We want to build and test the refractometer outside the chromatograph, then drop it in whole. It needs something to stand on that carries optics, cover and inlet fitting together, about 1.2 kg.

Datum: centre of the optical bar, x right, y to the rear, heights from the supports.

- Supports: four 12 mm bosses at (±31, ±55), M4 screws from below.
- Optical bar: on 10 mm spacers, M4 screws from below at (±17, ±78). A leak from it drips at (0, -77.5) and must fall through.
- Cover: 96 mm wide, walls at y -106 and 119; narrow feet turn outwards, M4 screws from above at (0, -115) and (0, 128).
- Inlet: a bulkhead union, M8 x 1, pointing forwards at x 31, height 42.5, in front of the cover's wall. It must hold against a spanner. The cover lifts off past it: a slot in its front wall, open below, clears the union's nut and rear end from x 22.5 to 45 and up to height 51.

A drip pan lies below; leave its corners open.

One bent sheet can do this: a flat floor for bar and cover, and an upright tab for the union. I use 1.5 mm 5052 aluminium, cut by laser and bent once. It needs no coating over the drip pan, and it takes the bend without cracking.

The floor is 96 mm wide, like the cover. Only two tongues, 30 mm wide, run on 16 mm beyond the cover's end walls to meet its feet, so the pan's corners stay open.

The tab is 28 mm wide and 56.5 high, with an 8.5 mm hole for the union. It stands 0.5 mm in front of the cover's wall, and the union's nut and rear end lie in that wall's slot, so the cover comes off while the inlet stays connected. The bend at its foot takes the spanner's pull.

Clinch nuts sit at the four supports and under the cover's feet, because no hand gets behind those places. The bar has its own threads, so its screws pass 4.5 mm holes, and they go in before the unit is set down. A 6 mm hole lets a cell leak drip into the pan, where it is noticed.

The model, in FreeCAD:

```python
"""Detector floor. Carries bench, case and inlet union, so that the detector is built, tested and exchanged as a unit.

The brief's datum, the bar's centre at the height of the supports, lies here at (-148, 162, 30.5); the axes point the same ways.
"""

import math

import FreeCAD as App
import Part
from FreeCAD import Vector

UP = (0, 0, 1)
BACK = (0, 1, 0)
SIDES = (-1, 1)
CLEAR = {3: 3.4, 4: 4.5, 5: 5.5}
CLINCH_HOLE = {3: 4.2, 4: 5.4, 5: 6.35}
FOOT = 15
SHEET = 1.5
FLOOR = FOOT + SHEET
PAN_BOSS_LENGTH = 14
DECK = FLOOR + PAN_BOSS_LENGTH  # the top of the leak pan's bosses, above the level at which it would run over
UNION_THREAD = 8
SPACER = 10
BENCH_X = -148
BENCH_Y = 162
BENCH_FEET = [(a * 17, b * 78) for a in SIDES for b in SIDES]
CASE_FLOOR = DECK + SHEET
BENCH_Z = CASE_FLOOR + SPACER
EXCHANGER_Z = (20, 31)
CELL_DRAIN = -77.5
CASE_HALF = 48
CASE_Y = (56, 281)
CASE_FOOT = 16
CASE_TONGUE = 15
CASE_MOUNTS = [(a * 31, b * 55) for a in SIDES for b in SIDES]
CASE_UNION = (BENCH_X + 31, BENCH_Z + EXCHANGER_Z[1])
CASE_TAB = 14
CASE_FIXINGS = [(BENCH_X, CASE_Y[0] - 9), (BENCH_X, CASE_Y[1] + 9)]


def block(x, y, z):
    """A box between the given pairs of coordinates."""
    return Part.makeBox(x[1] - x[0], y[1] - y[0], z[1] - z[0], Vector(x[0], y[0], z[0]))


def about(half, middle=0):
    return middle - half, middle + half


def pierce(shape, d, way, level, spots, reach=4):
    """Round holes through a sheet that lies square to way at that level."""
    axis = Vector(*way)
    k = way.index(1)
    rods = []
    for spot in spots:
        point = Vector(*spot[:k], level, *spot[k:])
        rods.append(Part.makeCylinder(d / 2, 2 * reach, point - axis * reach, axis))
    return shape.cut(rods)


def angle(x, y, z, top, end, thick, width):
    """A sheet bent once, its outer corner at y, z: up to top and back to end, from x over the width."""
    cy, cz = y + 2 * thick, z + 2 * thick  # the bend's centre
    outer, inner = 2 * thick, thick
    slant = math.sqrt(0.5)

    def p(py, pz):
        return Vector(x, py, pz)

    section = Part.Wire([
        Part.makeLine(p(y, top), p(y, cz)),
        Part.Arc(p(y, cz), p(cy - outer * slant, cz - outer * slant), p(cy, z)).toShape(),
        Part.makeLine(p(cy, z), p(end, z)),
        Part.makeLine(p(end, z), p(end, z + thick)),
        Part.makeLine(p(end, z + thick), p(cy, z + thick)),
        Part.Arc(p(cy, z + thick), p(cy - inner * slant, cz - inner * slant), p(y + thick, cz)).toShape(),
        Part.makeLine(p(y + thick, cz), p(y + thick, top)),
        Part.makeLine(p(y + thick, top), p(y, top)),
    ])
    return Part.Face(section).extrude(Vector(width, 0, 0))


def shifted(centre, spots):
    return [(centre[0] + a, centre[1] + b) for a, b in spots]


BENCH_FIXINGS = shifted((BENCH_X, BENCH_Y), BENCH_FEET)
DETECTOR_FEET, CELL_LEAK = shifted((BENCH_X, BENCH_Y), CASE_MOUNTS), (BENCH_X, BENCH_Y + CELL_DRAIN)
TAB_Y = CASE_Y[0] - 0.5 - SHEET

(front, back), (x, z) = CASE_Y, CASE_UNION
floor = angle(x - CASE_TAB, TAB_Y, DECK, z + CASE_TAB, front + 10, SHEET, 2 * CASE_TAB)
floor = floor.multiFuse([
    block(about(CASE_HALF, BENCH_X), (front + 2 * SHEET, back), (DECK, CASE_FLOOR)),
    block(about(CASE_TONGUE, BENCH_X), (front - CASE_FOOT, back + CASE_FOOT), (DECK, CASE_FLOOR)),
]).removeSplitter()
floor = pierce(floor, CLINCH_HOLE[4], UP, DECK, CASE_FIXINGS + DETECTOR_FEET)
floor = pierce(floor, CLEAR[4], UP, DECK, BENCH_FIXINGS)
floor = pierce(floor, 6, UP, DECK, [CELL_LEAK])
floor = pierce(floor, UNION_THREAD + 0.5, BACK, TAB_Y, [CASE_UNION])

result = floor
Part.show(result)
```
